- Passes the level from one rod to another at the elbow of a robot arm, so that the gripper stays horizontal.
- Datum: elbow axis; angles from the rear horizontal, upward.
- Turns freely on an M3 screw at the elbow.
- Rear rod: M3 pivot 40 mm out at 25°. The screw is fixed in the rod.
- Top rod: M3 pivot 21 mm out at 115°. The screw is fixed in the rod.
- The forearm and top rod move 0.1 mm from one face; the rear rod is spaced off the other.
- Rod forces: up to 1.5 N, push or pull.
- Play at the pivots shows up as tilt of the gripper.
- Indoors; 5 a year.

This is a bell crank with 1.5 N on it, so accuracy matters more than strength. Its three pivots are cut in one pass of the laser in 3 mm acrylic, which fixes both arm lengths and the right angle between them.

Every screw is held by a neighbour, so all three holes are running holes, reamed to 3.03 mm. An M3 screw measures 2.87 to 2.98 mm over its thread, so each hole has 0.05 to 0.16 mm of play. At the top rod's pivot, on the 21 mm arm, 0.16 mm is 0.4° of tilt with the rod square to the arm, and 1° where the rod comes within 25° of it. Pick screws that measure close to 2.98 mm: they keep this to about 0.14° and 0.3°.

The corners are round: 6 mm radius at the elbow, 4 mm at the rods. That leaves about 2.5 mm of wall at the rods and more at the elbow. Hollow edges join them, curved in by about 3.2 mm on top, 2.5 mm at the rear and 1 mm in front, and tangent to the corners so that no notch can start a crack. The piece stays flat on both faces, as a plate moves 0.1 mm away.

CAD program (CadQuery, mm):

```python
"""Triangle."""

import math
import cadquery as cq

T = 3  # acrylic sheet; set it to the sheet's measured thickness
RUN = 3.03  # reamed: a plate turns on an M3 screw in it
REAR_ARM, REAR_ANGLE = 40, 25  # short side of the lower levelling parallelogram
FRONT_ARM, FRONT_ANGLE = 21, 115  # short side of the upper one
ROD_W = 8
BAR_W = 12
TRIANGLE_SAG = (3.2, 2.5, 1)  # top, rear and front edge


def polar(origin, radius, angle):
    return origin[0] + radius * math.cos(math.radians(angle)), origin[1] + radius * math.sin(math.radians(angle))


def bearing(a, b):
    return math.degrees(math.atan2(b[1] - a[1], b[0] - a[0]))


def knee(a, ra, b, rb, side):
    """Where a link of length ra from a meets one of length rb from b; side 1 is left of the way from a to b."""
    span = math.dist(a, b)
    return polar(a, ra, bearing(a, b) + side * math.degrees(math.acos((ra**2 + span**2 - rb**2) / (2 * ra * span))))


def hollow(a, ra, b, rb, sag):
    """Three points of a concave edge that is tangent to two round ends, on the right of the way from a to b."""
    radius = math.dist(a, b) ** 2 / (8 * sag)
    centre = knee(a, ra + radius, b, rb + radius, -1)
    start, end = polar(a, ra, bearing(a, centre)), polar(b, rb, bearing(b, centre))
    return start, polar(centre, radius, bearing(centre, ((start[0] + end[0]) / 2, (start[1] + end[1]) / 2))), end


elbow, rear, front = ((0, 0), BAR_W / 2), (polar((0, 0), REAR_ARM, REAR_ANGLE), ROD_W / 2), (polar((0, 0), FRONT_ARM, FRONT_ANGLE), ROD_W / 2)
top, back, nose = (hollow(*a, *b, sag) for (a, b), sag in zip(((rear, front), (elbow, rear), (front, elbow)), TRIANGLE_SAG))
triangle = (
    cq.Workplane("XY")
    .moveTo(*back[0])
    .threePointArc(back[1], back[2])
    .tangentArcPoint(top[0], relative=False)
    .threePointArc(top[1], top[2])
    .tangentArcPoint(nose[0], relative=False)
    .threePointArc(nose[1], nose[2])
    .tangentArcPoint(back[0], relative=False)
    .close()
    .pushPoints([elbow[0], rear[0], front[0]])
    .circle(RUN / 2)
    .extrude(T)
)

result = triangle
```
